The ankle hinge of a wearable seat needs its axle. The hinge lets the shoe pitch with every step, close to a damp, dusty floor.

Measured along the axle from the hinge's middle: the acetal collar has three lugs, each 4.7 mm wide, with 1.4 mm slots between them centred at 3.05 mm either side. Their outer faces are at ±8.45 mm and their holes are 4.1 mm. The nylon stirrup has a knuckle on each side, from 8.7 to 13.2 mm, with 4.2 mm holes.

Nothing may stand out beyond the knuckles, where it would catch trousers. The axle goes in from one side and must come out again for service. If the shoe is forced against the hinge's stop, the axle sees about 720 N between lugs and knuckles. Yearly need: 1,000.

With both holes already larger than 4 mm, a plain 4 mm pin turns freely in each and needs no bushes. It is turned from ground bar of 17-4 PH stainless, then aged to condition H900. The bar's surface serves as the bearing and has no plating to wear through near a damp floor.

The length is 24.5 mm, so each end sits 0.95 mm inside the knuckle's face when all is centred. That rules out a head or an outside clip. Instead a groove, 3.2 mm across and 0.65 mm wide, lies 3.05 mm from the middle, in one of the slots between the lugs. A standard retaining clip pushed in there holds the pin both ways and comes off with a small tool.

A 26 mm pin, with its ends only 0.2 mm inside, would be too long. The 0.6 mm clip can shift 0.4 mm each way in its slot, the pin 0.025 mm on the clip, and the stirrup 0.25 mm on the collar, so an end could stand out by 0.4 + 0.025 + 0.25 - 0.2 = 0.475 mm. At 24.5 mm the pin is 0.75 mm shorter at each end, which leaves 0.275 mm there for tolerances.

The knuckles shear the pin at about ±8.6 mm, where it has its full section: 720 / 2 / 12.6 = 29 MPa. The groove is well inside those planes, but bending is greater there. Each knuckle pushes with 360 N at about 10.48 mm, and with the three lugs sharing the load, each outer one takes 240 N at 6.1 mm. That leaves 360 x 7.43 - 240 x 3.05 = 1,940 Nmm at the groove, whose section modulus is 3.2 mm³: about 600 MPa. Drawn 303 yields at roughly 400 MPa, so a pin of it could bend at the stop. 17-4 PH in condition H900 yields at about 1,170 MPa, nearly twice what the groove sees. Only one end has a 0.4 mm chamfer; it goes in first, to find the five holes in turn.

The model, in CadQuery:

```python
"""Pitch pin. Drawn from its middle; the groove lies in a slot between the collar's lugs."""

import cadquery as cq

LEAD_IN = 0.4
LUG, LUG_SLOT = 4.7, 1.4  # the collar's three lugs; the pin's clip lies in a slot between them
PITCH_CLIP_AT = -(LUG + LUG_SLOT) / 2
PITCH_PIN = 4  # 17-4 PH stainless, aged to condition H900
PITCH_PIN_LENGTH = 24.5  # with all play to one side, its end stays inside the stirrup's knuckle
PITCH_GROOVE = (3.2, 0.65)

r, end, (groove, wide), at = PITCH_PIN / 2, PITCH_PIN_LENGTH / 2, PITCH_GROOVE, PITCH_CLIP_AT

result = (
    cq.Workplane("XZ")
    .polyline([(0, end), (r - LEAD_IN, end), (r, end - LEAD_IN), (r, at + wide / 2), (groove / 2, at + wide / 2), (groove / 2, at - wide / 2), (r, at - wide / 2), (r, -end), (0, -end)])
    .close()
    .revolve(360, (0, 0), (0, 1))
)
```
